Inside a welded machine bed, cross members keep the two long side plates apart and carry the deck; the inner faces of these 10 mm plates stand 480 mm apart, and the deck's underside lies 132 mm above their lower edges. The worst placed member has the wall of a bearing stand right above it, which spreads 3 kN along its length. With five in each bed, 250 are made a year, and nothing has to pass along the bed through them.

A plain rectangle of S235, 480 x 132 mm, fills the bed's section. It welds to both sides and supports the deck over its whole width, so the stand's wall doesn't press on unsupported sheet.

Standing on edge it is far stronger than its load asks: 3000 x 480 / 8 = 180 Nm on a modulus of 10 x 132² / 6 = 29,000 mm³ makes 6 MPa. So the thickness follows from welding. At 10 mm it matches the side plates, takes the same fillets and nests on the same sheet.

It has no holes, since nothing runs through. It is laser-cut, and painted with the finished bed.

The model, in CadQuery:

```python
"""Bed rib, drawn lying flat about its middle: x runs across the bed, y up to the deck, z along the bed."""

import cadquery as cq

BED = (2840, 500)
BED_FOOT_T = 16
BED_TOP = 156

BED_SIDE_H = BED_TOP - BED_FOOT_T - 8
BED_SIDE_T = 10

result = cq.Workplane("XY").rect(BED[1] - 2 * BED_SIDE_T, BED_SIDE_H).extrude(BED_SIDE_T)
```
